- Endless belt that carries and drives the right side of an 800 g toy at 3.8 m/s over gravel, grass and floors.
- Datum, in mm: x rearward from midway between the axles, z up from the ground, sideways from the wheels' middle plane.
- Runs round a drive wheel of radius 32 at (90, 40) and an idler of radius 23 at (-90, 40), and under a roller of radius 12.5 at (-1, 20.5).
- All three leave a central lane at least 8 wide. In both wheels it is 5.2 deep; the drive wheel has 15 cross vanes in it, 1.4 thick.
- A fixed frame inside the loop has its top edge at z 57.6 (x -72) rising to z 65 (x 66).
- Free width: 19 inboard, 18.7 outboard.
- Drive torque at stall 0.23 N m; landing load 245 N under the roller.
- 100,000 a year.

At stall the belt pulls 0.23 / 0.032 = 7 N, so strength is easy and no cord is needed. Grip and a soft landing matter more, which leads to an injection-moulded TPE loop.

It is 36 mm wide with a 2 mm web. Outside are 54 ribs, 6 mm high at the middle, which bend when the roller lands. With the web they fill the 8 mm between the drive wheel or the roller and the ground; the idler stands 17 mm up. Toward the outer edge they fade to 0.8 mm.

Forty lugs run in the lane. The loop is 538 mm long inside, so their pitch is 13.45 mm, against 13.40 mm between vanes at the running radius. Each is 7 mm wide and 4.4 mm high, which leaves 0.5 mm at each side and 0.8 mm at the bottom.

The loop is moulded in the outline in which it lies, with the upper run arched over the frame, so it keeps clear without a tensioner. With ribs that fade outward, that shape fits this side only.

The part in build123d (millimetres):

```python
"""Right track belt.

x runs forward from midway between the axles, y up from the ground, and z outward from the vehicle's middle; the wheels' middle plane lies at z = 67.5.
The sizes below are for the left belt, whose x runs rearward; the last step mirrors it.
"""

import math
from build123d import *

WHEELBASE = 180
AXLE_Z = 40
REAR_X, FRONT_X = WHEELBASE / 2, -WHEELBASE / 2
TRACK_Y = 67.5  # middle of each track
DRIVE_R = 32
IDLER_R = 23
TRACK_W, TRACK_WEB = 36, 2
RIBS, RIB_H = 54, 6
RIB_ROWS = [(-17.5, 2.7, 5), (0, 3.4, RIB_H), (5, 3.2, 5.8), (16.5, 2, 0.8)]  # across, root width, height
LUGS, LUG_H, LUG_W, LUG_T = 40, 4.4, 7, 3.2
TRACK_PATH = [(REAR_X, AXLE_Z, DRIVE_R), (40, -123, 200), (-64, 21, 53.5), (FRONT_X, AXLE_Z, IDLER_R), (-62, 73, 65)]  # arcs: centre, radius


def polar(r, angle, about=(0, 0)):
    return about[0] + r * math.cos(math.radians(angle)), about[1] + r * math.sin(math.radians(angle))


def corners(points):
    """Each corner with its radius and the directions in and out."""
    spots = [Vector(p[0], p[1]) for p in points]
    for k, p in enumerate(points):
        yield spots[k], (p[2] if len(p) > 2 else 0), (spots[k] - spots[k - 1]).normalized(), (spots[(k + 1) % len(spots)] - spots[k]).normalized()


def grown(points, by):
    """The outline moved outward."""
    hand = math.copysign(1, sum(a[0] * b[1] - a[1] * b[0] for a, b in zip(points, [*points[1:], points[0]])))
    out = []
    for at, r, a, b in corners(points):
        to = at + Vector(a.Y + b.Y, -a.X - b.X) * (hand * by / (1 + a.dot(b)))
        out.append((to.X, to.Y, r and max(r + by * math.copysign(1, hand * a.cross(b).Z), 0.4)))
    return out


def outline(points):
    """A closed wire through corners (x, y) or (x, y, radius)."""
    ends, edges = [], []
    for at, r, a, b in corners(points):
        turn = math.acos(max(-1, min(1, a.dot(b))))
        reach = r * math.tan(turn / 2)
        ends.append((at - a * reach, at + (b - a).normalized() * (r / math.cos(turn / 2) - r) if reach else None, at + b * reach))
    for (start, middle, end), after in zip(ends, [*ends[1:], ends[0]]):
        if middle is not None:
            edges.append(Edge.make_three_point_arc(start, middle, end))
        edges.append(Edge.make_line(end, after[0]))
    return Wire(edges)


def wrapped(circles, grow=0):
    """The wire that runs anticlockwise round circles (x, y, r) and along their tangents."""
    leaves = [math.degrees(math.atan2(b[1] - a[1], b[0] - a[0]) - math.acos((a[2] - b[2]) / math.dist(a[:2], b[:2]))) for a, b in zip(circles, [*circles[1:], circles[0]])]
    edges = []
    for k, (c, after) in enumerate(zip(circles, [*circles[1:], circles[0]])):
        sweep = (leaves[k] - leaves[k - 1]) % 360
        edges.append(Edge.make_three_point_arc(*(polar(c[2] + grow, leaves[k - 1] + sweep * t, c) for t in (0, 0.5, 1))))
        edges.append(Edge.make_line(polar(c[2] + grow, leaves[k], c), polar(after[2] + grow, leaves[k], after)))
    return Wire(edges)


def block(shape, z0, z1, lean=1, grow=0, plane=Plane.XY):
    """An outline at z0, extruded to z1 with its sides leaning in by the draft angle."""
    way = plane.z_dir * math.copysign(1, z1 - z0)
    with BuildPart() as feature:
        with BuildSketch(plane.offset(z0)):
            add(Face(shape if isinstance(shape, Wire) else outline(grown(shape, grow))))
        extrude(amount=abs(z1 - z0), dir=way)
        if lean:
            draft([f for f in feature.faces() if abs(f.normal_at().dot(way)) < 0.5], Plane(plane.offset(z0).origin, z_dir=way), lean)
    return feature.solid()


def track_spots(count, first=0.0):
    """Evenly spaced planes on the track's inner face: x along it, y outward."""
    path = wrapped(TRACK_PATH)
    for k in range(count):
        t = (k + first) / count % 1
        yield Plane(path.position_at(t) + Vector(0, 0, TRACK_Y), x_dir=-path.tangent_at(t), z_dir=(0, 0, 1))


def make_left_track():
    def tooth(z, root, tip, foot, top):
        way = math.copysign(tip / 2, top - foot)
        p = [(-root / 2, foot, z), (-tip / 2, top - way, z), (0, top, z), (tip / 2, top - way, z), (root / 2, foot, z)]
        return Wire([Edge.make_line(*p[:2]), Edge.make_three_point_arc(*p[1:4]), Edge.make_line(*p[3:]), Edge.make_line(p[4], p[0])])

    rib = Solid.make_loft([tooth(z, w, w * 0.55, 0.8, TRACK_WEB + h) for z, w, h in RIB_ROWS], ruled=True)
    lug = Solid.make_loft([tooth(z * LUG_W / 2, LUG_T - 0.2 * abs(z), 1.8 - 0.2 * abs(z), 0.7, 0.4 * abs(z) - LUG_H) for z in (-1, 0, 1)], ruled=True)
    with BuildPart() as track:
        add([block(wrapped(TRACK_PATH, TRACK_WEB), TRACK_Y, TRACK_Y + way * TRACK_W / 2, 0.6) for way in (-1, 1)])
        add([block(wrapped(TRACK_PATH), TRACK_Y, TRACK_Y + way * TRACK_W, -0.6) for way in (-1, 1)], mode=Mode.SUBTRACT)
        add([spot.location * rib for spot in track_spots(RIBS)] + [spot.location * lug for spot in track_spots(LUGS, 0.5)])
    return track.part


with BuildPart() as track:
    add(make_left_track())
    mirror(about=Plane.YZ, mode=Mode.REPLACE)

result = track.part
```
